This gear turns the hollow input of the robot's base reducer. Measure heights from the input hub's end face. The hub has a 60 mm spigot, 5 high, and six M5 threads, 10 deep, on a 72 circle. A 45 mm cable tube passes through the middle. The driving pinion has 39 teeth of module 1.5, lies 102 mm off axis and spans heights −2 to 16. The ratio should be close to 2.5. The gear runs in grease, in a room 158 across whose roof is at height 20. Peak torque is 980 N m at the robot's base, or 980 / 32.54 = 30 N m here, at up to 1,400 rpm. We can grind bores but not teeth. 600 a year.

With 39 teeth at 102 mm centres, module 1.5 leaves 97 teeth for the wheel: 1.5 × (97 + 39) / 2 = 102. The ratio is 2.49. The tips measure 148.5, which leaves 4.75 to the wall.

It is 14 wide, from height 0 to 14, so the pinion overlaps it by 2 at each side. The tooth force is 30 / 0.0728 = 412 N, light for this width.

16MnCr5 is turned, drilled, hobbed and case-hardened. The 60 bore is then ground, because it centres the teeth. As the teeth stay unground, each is thinned by 0.1 to leave room for distortion.

Six 5.5 holes have counterbores 9.5 by 5.5, so the M5 heads sit 0.5 below the face. The disc is plain, and both ends of the bore have a lead-in for the spigot.

CAD program (FreeCAD, mm):

```python
"""J1 wheel."""

import math
import FreeCAD as App
import Part
from FreeCAD import Vector

LEAD = 0.5  # lead-in of seats and spigots
CLEAR = {3: 3.4, 4: 4.5, 5: 5.5, 6: 6.6, 8: 9, 10: 11, 12: 13.5}


def polar(radius, angle):
    return Vector(radius * math.cos(math.radians(angle)), radius * math.sin(math.radians(angle)), 0)


def circle(pcd, count, start=0):
    return [polar(pcd / 2, start + 360 * k / count) for k in range(count)]


CENTRE_PILOT = 60
CENTRE_HOLES = circle(72, 6)


def tooth_flank(module, teeth, backlash, shift=0):
    """Radius and half angle along an involute flank, from root to tip."""
    pitch = module * teeth / 2
    base = pitch * math.cos(math.radians(20))

    def roll(r):
        t = math.acos(min(base / r, 1))
        return math.tan(t) - t

    radii = [pitch + module * (k + shift) for k in (-1.25, -0.8, -0.4, 0, 0.5, 1)]
    thickness = module * (math.pi / 2 + 2 * shift * math.tan(math.radians(20))) - backlash
    return [(r, thickness / (2 * pitch) + roll(pitch) - roll(r)) for r in radii]


SPUR_1 = (1.5, 97, 0.1)  # module, teeth, backlash
WHEEL_W = 14


def spline(points):
    curve = Part.BSplineCurve()
    curve.interpolate(points)
    return curve.toShape()


def spur_teeth(size, width, start=0):
    flank, teeth = tooth_flank(*size), size[1]
    root, tip = flank[0][0], flank[-1][0]
    edges = []
    for k in range(teeth):
        middle = start + 360 * k / teeth
        rising, falling = ([polar(r, middle + side * math.degrees(half)) for r, half in flank] for side in (-1, 1))
        following = polar(root, middle + 360 / teeth - math.degrees(flank[0][1]))
        edges += [
            spline(rising),
            Part.Arc(rising[-1], polar(tip, middle), falling[-1]).toShape(),
            spline(falling[::-1]),
            Part.Arc(falling[0], polar(root, middle + 180 / teeth), following).toShape(),
        ]
    return Part.Face(Part.Wire(edges)).extrude(Vector(0, 0, width))


wheel = spur_teeth(SPUR_1, WHEEL_W)

# Centre bore, with a lead-in at both ends
pilot = CENTRE_PILOT / 2
wheel = wheel.cut(Part.makeCylinder(pilot, WHEEL_W))
wheel = wheel.cut(Part.makeCone(pilot + LEAD, pilot, LEAD))
wheel = wheel.cut(Part.makeCone(pilot, pilot + LEAD, LEAD, Vector(0, 0, WHEEL_W - LEAD)))

# Counterbored screw holes
for p in CENTRE_HOLES:
    wheel = wheel.cut(Part.makeCylinder(CLEAR[5] / 2, WHEEL_W, p))
    wheel = wheel.cut(Part.makeCylinder(9.5 / 2, 5.5, p + Vector(0, 0, WHEEL_W - 5.5)))

result = wheel
Part.show(result)
```
